Seal the joint between a terminal box and the motor body under it against splashing water and oil mist.

Seen from above, with the middle of the box's foot as origin: the sealing area is 51 x 71 mm with 4 mm corners, the long side along y. Four M4 screws stand on a 28 x 48 mm pattern. Power leads rise through a slot 10 mm wide and 36 mm long, along y, centred at x = -12. Sensor leads rise through a 14 mm hole at x = 13, y = -6.5. Both openings have bare metal edges in box and body, and the leads may lean on them while the motor vibrates.

With the screws tight, the faces stand 0.8 mm apart. 5,000 a year.

Oil and water together point to nitrile rubber. A 1 mm sheet closed to 0.8 mm is squeezed by 20 %, enough to seal between two machined faces. The part is flat, so a steel-rule die cuts it in one stroke.

Outline and 4.5 mm screw holes follow the joint. The openings don't: I make each one 0.8 mm smaller all round than the metal, so the slot is 34.4 x 8.4 mm and the hole 12.4 mm. The rubber then stands out as a soft lip, and an upright lead that is shaken sideways touches it before it reaches a metal edge.

The lip doesn't guard the far edges of the openings. The box's floor is 3.2 mm thick and the body's wall about 4 mm, so past a 0.8 mm lip a lead touches metal once it leans about 14° in the box or 11° in the body. I therefore ask the designer of the motor's wiring for flexible insulating sleeves, 20 mm long: one on each power lead, at most 3.5 mm across, and one round all the sensor leads together, at most 7 mm across. Each is tied in place so that it covers the whole 8 mm passage through body, gasket and box and stands out at least 3 mm at both ends. The gasket's 8.4 mm slot and 12.4 mm hole let them through freely. The leads don't have these sleeves yet, and until they do, they can chafe on the far edges.

The narrowest strip, between the end of the slot and a screw hole, is about 4.7 mm wide. That is enough to seal, and to handle without tearing.

CAD program (CadQuery, mm):

```python
"""Box gasket."""

import cadquery as cq

GASKET = 1
CLEAR = {2: 2.4, 2.5: 2.9, 3: 3.4, 4: 4.5, 5: 5.5}
COUPLING_X = 287
COUPLING_SCREW = (6.5, 3.5)
BOX_X = 277.5
BOX_L = 60
BOX_W = 80
BOX_R = 4
BOX_TAPER = 4.5
BOX_SCREW_PITCH = (28, 48)
POWER_SLOT, POWER_SLOT_X = (36, 10), -12
SENSOR_HOLE_D, SENSOR_HOLE = 14, (COUPLING_X + COUPLING_SCREW[1] - BOX_X, -COUPLING_SCREW[0])  # above a clamp screw of the encoder's coupling, which a hex key reaches through the body's opening
LIP = 0.8  # the lip keeps upright leads off the metal edges at the joint; against the far edges the leads still need sleeves

gasket = (
    cq.Workplane("XY")
    .box(BOX_L - 2 * BOX_TAPER, BOX_W - 2 * BOX_TAPER, GASKET, centered=(True, True, False))
    .edges("|Z")
    .fillet(BOX_R)
    .faces(">Z")
    .workplane(origin=(0, 0, GASKET))
    .pushPoints([(POWER_SLOT_X, 0)])
    .slot2D(*[size - 2 * LIP for size in POWER_SLOT], angle=90)
    .cutThruAll()
    .pushPoints([SENSOR_HOLE])
    .hole(SENSOR_HOLE_D - 2 * LIP)
    .rarray(*BOX_SCREW_PITCH, 2, 2)
    .hole(CLEAR[4])
)

result = gasket
```
